The base carries a welding robot's turning arm and takes in its cables. Datum: centre of the underside, z up, x toward the connectors; mm.
- Stand: four M16 at (±135, ±135); 10 mm dowels at (−150, 105), (150, −105).
- Reducer: face z 76, spigot 150; nine M10 on 118 from 20°; 8 mm dowel (59, 0); grease hole at radius 59, 80°; body 182 across from z 85, 222 from z 100.
- Cable sleeve on the axis, 86 across.
- Turret: groove 286 to 314 across, roof z 154, outer lip z 148; stop buffer 28 across at radius 127, z 104 to 122, which must swing 168° each way from the connectors; 6 mm zero pin at (197, 0), below z 163.
- Connector plate: x 320; M5 at y 0, ±93, z 10, 120.
- Bottom cover: 298 × 2; six M5 on 284 from 30°; 10 mm drains at (0, 0), (0, ±124).
- Rubber bulkhead round the cables: fills the passage to the connector box, x 146 to 158, y ±62, z 8 to 54.
- M6 clips: (108, −38), (108, 35); earth (84, −66); z 40.
- Loads: 1.2 kN·m tilting, 745 N·m turning. Hose water. 800 a year.

Tilting and turning both ask for stiffness, and weight does no harm here, so the base is ductile iron. One core forms the cable room and the connector box in a sand casting. It is milled from below, above and behind, and the grease port is drilled and tapped from the side.

- The foot stands outside the drum, so the M16 are reached from above. A 3 mm relief across the middle leaves one face toward the connectors and one opposite to bear on the stand.
- The drum ends in a spigot 294 to 306 mm across, at z 152. In the turret's groove it has 4 mm at each side and 2 mm at the end, which makes a labyrinth against water.
- What still gets in falls to a floor at z 69, below the reducer's face, and drops through three 10 mm drains into the cable room. From there it leaves by the bottom cover's drains and runs out sideways through the relief. The rubber bulkhead keeps it out of the connector box.
- A cast lug opposite the connectors meets the buffer. It takes 745 / 0.127 ≈ 5.9 kN.
- Grease enters by an M12 port in the drum's side and runs through a rib to the reducer's hole.

The part in CadQuery (millimetres):

```python
"""Base."""

import math
import cadquery as cq


def polar(radius, angle, about=(0, 0)):
    return about[0] + radius * math.cos(math.radians(angle)), about[1] + radius * math.sin(math.radians(angle))


def pitch_circle(d, count, first=0.0, about=(0, 0)):
    return [polar(d / 2, first + 360 * k / count, about) for k in range(count)]


def oblong(u0, u1, v0, v1, r=0):
    return [(u0, v0, r), (u1, v0, r), (u1, v1, r), (u0, v1, r)]


PITCH = {3: 0.5, 4: 0.7, 5: 0.8, 6: 1, 8: 1.25, 10: 1.5, 12: 1.75, 14: 2, 16: 2, 20: 2.5}
CLEAR = {3: 3.4, 4: 4.5, 5: 5.5, 6: 6.6, 8: 9, 10: 11, 12: 12.5, 14: 15.5, 16: 17.5}
LEAD_IN = 0.5  # chamfer at the mouth of every seat
DRILL_POINT = 0.6  # slope of a 118 degree point
DOWEL_L = {4: 10, 6: 14, 8: 20, 10: 24}  # ISO 2338, half in each piece
SLIP = 0.02
DOWEL_FLOAT = 0.5  # each way along a dowel's slot
ZERO_PIN = 6
STOCK = 3  # on machined faces of castings
OVER = 0.5  # by which cutters start outside the metal
DRAFT = math.tan(math.radians(1.5))
FOOT_BOLTS = [(x, y) for x in (-135, 135) for y in (-135, 135)]  # the robot's mounting face: 4 x M16 on a 270 square
FOOT_DOWELS, FOOT_DOWEL_D = [(-150, 105), (150, -105)], 10
J1_FACE = 76
J1_OUTPUT_D = 150
J1_OUTPUT_BOLTS, J1_DOWEL, J1_DOWEL_D = pitch_circle(118, 9, 20), (59, 0), 8
GREASE_O_RING = 12
FACE_GROOVE = 1.6
FOOT_T, DRUM_R, DRUM_H, BOX_X, BOX_H = 24, 158, 152, 320, 130
SPIGOT_BORE = 294
SPIGOT_D = 306
DRUM_SHOULDER = 146
FOOT = [(-162, -162, 10), (174, -162, 30), (246, -98, 10), (246, 98, 10), (174, 162, 30), (-162, 162, 10)]
BOX = [(100, -74, 12), (200, -74, 12), (240, -106, 14), (BOX_X + STOCK + 3, -106, 12), (BOX_X + STOCK + 3, 106, 12), (240, 106, 14), (200, 74, 12), (100, 74, 12)]
BOX_OPENING = oblong(-84, 84, 18, 112, 10)
BASE_FLOOR, BASE_CLIP_Z, COVER_RECESS = 58, 40, 6
J1_STOP = oblong(-150, -114, -10.5, 10.5, 5)
J1_STOP_Z = 120
J1_ZERO = (197, 0)
J1_ZERO_BOSS = 150
TUNNEL = oblong(-62, 62, 8, BASE_FLOOR - 4, 6)
DRAIN_D = 10
WELL_FLOOR, WELL_DRAINS = 69, [polar(122, a) for a in (50, 130, 270)]  # the floor lies 16 under the reducer's seal
INLET_ANGLE, INLET_Z, INLET_R, INLET_D, INLET_RIB = 80, 66, 59, 8, oblong(70, 148, -12, 12, 3)
J1_INLET = polar(INLET_R, INLET_ANGLE)
BASE_CLIPS, EARTH = [(108, -38), (108, 35)], (84, -66)
BOTTOM_SCREWS = pitch_circle(284, 6, 30)
PANEL_SCREWS = [(y, z) for y in (-93, 0, 93) for z in (10, 120)]


def rounded(plane, nodes, inset=0.0):
    """Draws a closed outline from its corners, (u, v) or (u, v, fillet)."""
    nodes = [(*n, 0)[:3] for n in nodes]
    heads = [math.atan2(b[1] - a[1], b[0] - a[0]) for a, b in zip(nodes, nodes[1:] + nodes[:1])]
    for k, ((u, v, r), before, after) in enumerate(zip(nodes, heads[-1:] + heads, heads)):
        turn = math.remainder(after - before, math.tau)
        r = math.copysign(r, turn)  # a hollow curve has a negative radius
        centre = polar(r / math.cos(turn / 2), math.degrees(before + turn / 2) + 90, (u, v))
        start, middle, end = [polar(r - inset, math.degrees(before + turn * f) - 90, centre) for f in (0, 0.5, 1)]
        plane = plane.lineTo(*start) if k else plane.moveTo(*start)
        if r:
            plane = plane.threePointArc(middle, end)
    return plane.close()


def drafted(nodes, parting, *ends, edge, slope=DRAFT):
    """A pad that narrows from the parting toward its top, or toward both ends, where its edges are rounded."""
    wires = [rounded(cq.Workplane(origin=(0, 0, h)), nodes, slope * abs(h - parting)).val() for h in sorted((parting, *ends))]
    pad = cq.Workplane(obj=cq.Solid.makeLoft(wires, True))
    return pad.faces("<Z or >Z" if len(ends) == 2 else ">Z").edges().fillet(edge)


def boss(centre, d, root, top):
    height = abs(top - root)
    way = cq.Vector(0, 0, math.copysign(1, top - root))
    return cq.Workplane(obj=cq.Solid.makeCone(d / 2 + DRAFT * height, d / 2, height, cq.Vector(*centre, root), way))


def turned(points):
    """A round piece from its half section, (radius, z) or (radius, z, fillet)."""
    return rounded(cq.Workplane("XZ"), points).revolve(360, (0, 0, 0), (0, 1, 0))


def joined(body, pad, r):
    """Fuses the pad to the body and rounds the edges where they meet."""
    old = cq.Compound.makeCompound(body.edges().vals() + pad.edges().vals())

    def is_new(e):
        return cq.Vertex.makeVertex(*e.positionAt(0.5).toTuple()).distance(old) > 1e-3

    return body.union(pad).edges().filter(is_new).fillet(r)


def tap_drill(d):
    return round(d - PITCH[d] + 0.01, 1)


def ream_drill(d):
    return round(d - 0.2, 1)


def discs(points, d, low, high):
    return cq.Workplane(origin=(0, 0, low)).pushPoints(points).circle(d / 2).extrude(high - low)


def drilled(plane, points, into, *steps):
    """Holes with a drill point, from the (diameter, depth) of each step; into is the sign of the way along the plane's normal."""
    side, depth = [(0, -OVER * into)], -OVER
    for d, deep in steps:
        side += [(d / 2, depth * into), (d / 2, deep * into)]
        depth = deep
    side.append((0, (depth + DRILL_POINT * steps[-1][0] / 2) * into))
    tool = turned(side).val()
    return plane.pushPoints(points).eachpoint(lambda loc: tool.moved(loc), True)


def tapped(plane, points, into, d, depth):
    return drilled(plane, points, into, (d, depth), (tap_drill(d), depth + 2 * PITCH[d]))


def reamed(plane, points, into, d, depth):
    return drilled(plane, points, into, (d, depth), (ream_drill(d), depth + 1))


def dowel_slot(centre, d, low, high, toward=(0, 0)):
    """A dowel that only clocks its piece stands in a slot, which points toward the pilot or the dowel that centres the piece."""
    angle = math.degrees(math.atan2(toward[1] - centre[1], toward[0] - centre[0]))
    return cq.Workplane(origin=(*centre, low)).slot2D(2 * DOWEL_FLOAT + d + SLIP, d + SLIP, angle).extrude(high - low)


def level(z):
    return cq.Workplane(origin=(0, 0, z))


def base_body():
    body = drafted(FOOT, -STOCK, FOOT_T, edge=3)
    drum = turned([(0, 0), (DRUM_R + 1, 0), (DRUM_R - 2, DRUM_H + STOCK), (0, DRUM_H + STOCK)])
    body = joined(body, drum, 5)
    body = joined(body, drafted(BOX, -STOCK, BOX_H, edge=6, slope=0.02), 5)
    # well for the reducer
    body = body.cut(turned([(0, 80), (86, 80, 3), (92, WELL_FLOOR, 5), (143, WELL_FLOOR, 8), (145.4, 160), (0, 160)]))
    body = body.union(drafted(INLET_RIB, 60, INLET_Z + 11, edge=2).rotate((0, 0, 0), (0, 0, 1), INLET_ANGLE))
    body = body.union(drafted(J1_STOP, 60, J1_STOP_Z, edge=2))
    return joined(body, boss(J1_ZERO, 15, BOX_H - 4, J1_ZERO_BOSS).faces(">Z").edges().fillet(2), 2)


def base_rooms():
    room = turned([(0, -30), (131, -30), (133, -STOCK), (133, 24, 3), (147, 24, 5), (147, BASE_FLOOR - 2, 8), (46, BASE_FLOOR - 2, 3), (46, 80), (44, 105), (0, 105)])
    room = room.union(rounded(cq.Workplane("YZ", origin=(90, 0, 0)), TUNNEL).extrude(100))
    room = room.union(drafted([(168, -64, 8), (204, -64, 20), (243, -95, 8), (BOX_X - 16, -95, 8), (BOX_X - 16, 95, 8), (243, 95, 8), (204, 64, 20), (168, 64, 8)], 20, 8, BOX_H - 8, edge=4, slope=0.01))
    room = room.union(rounded(cq.Workplane("YZ", origin=(BOX_X - 30, 0, 0)), BOX_OPENING).extrude(45))
    for p in (*BASE_CLIPS, EARTH):
        room = room.cut(boss(p, 20, BASE_FLOOR, BASE_CLIP_Z - 2))
    return room


base = base_body().cut(base_rooms())

# from below
foot_dowel_depth = DOWEL_L[FOOT_DOWEL_D] / 2 + 1
base = (
    base
    # mounting face
    .cut(cq.Workplane(origin=(-165, -165, -STOCK - OVER)).box(BOX_X + 175, 330, STOCK + OVER, centered=False))
    # relief between the feet
    .cut(cq.Workplane(origin=(-54, -220, -OVER)).box(108, 440, 3 + OVER, centered=False))
    # cover recess
    .cut(discs([(0, 0)], 300, -OVER, COVER_RECESS))
    # output screw seats
    .cut(discs(J1_OUTPUT_BOLTS, 20, BASE_FLOOR - 3 - OVER, BASE_FLOOR))
    # clip seats
    .cut(discs([*BASE_CLIPS, EARTH], 26, BASE_CLIP_Z - 3 - OVER, BASE_CLIP_Z))
    # output screws
    .cut(discs(J1_OUTPUT_BOLTS, CLEAR[10], BASE_FLOOR - OVER, BASE_FLOOR + 26 + OVER))
    # foot bolts
    .cut(discs(FOOT_BOLTS, CLEAR[16], -OVER, FOOT_T + OVER))
    # well drains
    .cut(discs(WELL_DRAINS, DRAIN_D, BASE_FLOOR - 3 - OVER, WELL_FLOOR + 1 + OVER))
    # dowel hole and dowel slot
    .cut(reamed(level(0), FOOT_DOWELS[:1], 1, FOOT_DOWEL_D + SLIP, foot_dowel_depth))
    .cut(dowel_slot(FOOT_DOWELS[1], FOOT_DOWEL_D, -OVER, foot_dowel_depth, FOOT_DOWELS[0]))
    # bottom cover screws
    .cut(tapped(level(COVER_RECESS), BOTTOM_SCREWS, 1, 5, 10))
    # clip and earth screws
    .cut(tapped(level(BASE_CLIP_Z), [*BASE_CLIPS, EARTH], 1, 6, 12))
)

# from above
seat_r = J1_OUTPUT_D / 2
base = (
    base
    # rim
    .cut(discs([(0, 0)], 2 * DRUM_R, DRUM_H, DRUM_H + STOCK + OVER))
    # spigot
    .cut(level(DRUM_SHOULDER).circle(SPIGOT_D / 2 + 20).circle(SPIGOT_D / 2).extrude(DRUM_H - DRUM_SHOULDER + OVER))
    # mouth of the well
    .cut(level(J1_STOP_Z + 1).circle(SPIGOT_BORE / 2).circle(SPIGOT_BORE / 2 - 20).extrude(DRUM_H - J1_STOP_Z - 1 + OVER))
    # reducer seat
    .cut(turned([(0, J1_FACE), (seat_r, J1_FACE), (seat_r, J1_FACE + 4 - LEAD_IN), (seat_r + LEAD_IN + OVER, J1_FACE + 4 + OVER), (0, J1_FACE + 4 + OVER)]))
    # dowel slot
    .cut(dowel_slot(J1_DOWEL, J1_DOWEL_D, J1_FACE - DOWEL_L[J1_DOWEL_D] / 2 - 1, J1_FACE + OVER))
    # grease O-ring seat
    .cut(discs([J1_INLET], GREASE_O_RING + 4, J1_FACE - FACE_GROOVE, J1_FACE + OVER))
    # grease riser
    .cut(discs([J1_INLET], INLET_D, INLET_Z, J1_FACE - FACE_GROOVE + OVER))
    # J1 zero pin
    .cut(reamed(level(J1_ZERO_BOSS), [J1_ZERO], -1, ZERO_PIN, 12))
    # foot bolt seats
    .cut(discs(FOOT_BOLTS, 32, FOOT_T - 2, FOOT_T + 1 + OVER))
)

# from the connector end
base = (
    base
    # connector face
    .cut(cq.Workplane(origin=(BOX_X, -108, -1)).box(2 * STOCK + 1 + OVER, 216, BOX_H + 2, centered=False))
    # connector plate screws
    .cut(tapped(cq.Workplane("YZ", origin=(BOX_X, 0, 0)), PANEL_SCREWS, -1, 5, 10))
)

# J1 grease way and J1 grease inlet
inlet = cq.Plane(origin=(*polar(DRUM_R, INLET_ANGLE), INLET_Z), xDir=(0, 0, 1), normal=(*polar(1, INLET_ANGLE), 0))
base = base.cut(drilled(cq.Workplane(inlet), [(0, 0)], -1, (10, DRUM_R - INLET_R + 2)))
base = base.cut(tapped(cq.Workplane(inlet), [(0, 0)], -1, 12, 14))

result = base
```
